The return spring of a breaker's charging lever needs a fixed anchor between two 3 mm steel plates that stand 36 mm apart, each with a 6 mm hole on the same axis. The spring pulls at right angles to that axis, 31 mm in front of the rear plate, with 14 N at rest and 32 N when the mechanism is charged. It is 9.2 mm in outside diameter, of 1 mm wire, and its coils begin 5.2 mm from the axis if the hook lies round a 5 mm diameter. The anchor has to stand on the rear plate alone while the spring is hooked on, since the front plate is pushed over it afterwards; the place is indoors, and 4,000 are needed a year.

The pin must hold before the front plate is there, so its rear end is an M6 stud with a 10 mm shoulder, drawn tight by a nut behind the rear plate. Its front end is a plain 5.9 mm spigot, 3.5 mm long, which enters the front plate's hole with 0.1 mm of play.

A groove 5 mm in diameter and 2 mm wide keeps the hook 31 mm from the rear plate. Near it the pin is 8 mm thick instead of 10. The coils begin 5.2 mm from the axis, so a 10 mm pin would leave them 0.2 mm; 8 mm leaves 1.2 mm. The thinner part reaches 1 mm beyond the coils on the rear side.

Strength is no issue. The pin bends only some 0.003 mm under the spring, less than the spigot's play, so its rear end carries the whole load even with the front plate on. At the shoulder that is 32 × 31 = 992 N mm, or 93 MPa in the M6 thread's 4.77 mm core, against a yield point of some 400 MPa. The steel is therefore chosen for quick turning: 11SMnPb30 bar, turned and threaded, then zinc plated against rust.

The part in FreeCAD (millimetres):

```python
"""Tie pin. Bolted through the rear plate; the return spring hooks in its groove."""

import FreeCAD as App
import Part
from FreeCAD import Vector

SIDE_PLAY = 0.2
BUSH_PLAY = 0.1
STUD_L = 13
PIN_D = 6
POST_GROOVE = 5
PLATE_T, PLATE_GAP = 3, 36
REAR_FACE = -PLATE_T
TIE_PIN_AT = (9.5, 119.5)
STROKE_PIN_AT = (9, 173)
MID_Y, CORE_T, LINK_T = -18, 6, 3
CORE_Y = MID_Y + CORE_T / 2
INNER_YS = (CORE_Y + SIDE_PLAY + LINK_T, CORE_Y - CORE_T - SIDE_PLAY)
STROKE_SHOULDER, STROKE_STEM, STROKE_NECK, STROKE_HEAD_T = 5, (8, 4), (3, 1.6), 2
STROKE_TOP = STROKE_SHOULDER + STROKE_STEM[1] + STROKE_NECK[1] + STROKE_HEAD_T
RETURN_Y = INNER_YS[1] - LINK_T - STROKE_TOP + STROKE_HEAD_T + STROKE_NECK[1] / 2


def turned(start, *steps, lead_in=0.3):
    """The half section, about Z, of steps (diameter, length) that rise from start."""
    points, z = [], start
    for diameter, length in steps:
        points += [(diameter / 2, z), (diameter / 2, z + length)]
        z += length
    first, last = points[0][0], points[-1][0]
    points = [(first - lead_in, start), (first, start + lead_in), *points[1:-1], (last, z - lead_in), (last - lead_in, z)]
    points = [(0, start), *points, (0, z), (0, start)]
    return Part.Face(Part.makePolygon([Vector(x, 0, h) for x, h in reversed(points)]))


RETURN_SPRING = (9.2, 1, (TIE_PIN_AT, POST_GROOVE), (STROKE_PIN_AT, STROKE_NECK[0]))

groove, neck = REAR_FACE - RETURN_Y, RETURN_SPRING[0] / 2 + 1
section = turned(-STUD_L, (6, STUD_L), (10, groove - neck), (8, neck - 1), (POST_GROOVE, 2), (8, PLATE_GAP - groove - 1), (PIN_D - BUSH_PLAY, PLATE_T + 0.5), lead_in=0.8)
pin = section.revolve(Vector(0, 0, 0), Vector(0, 0, 1), 360)

result = pin
Part.show(result)
```
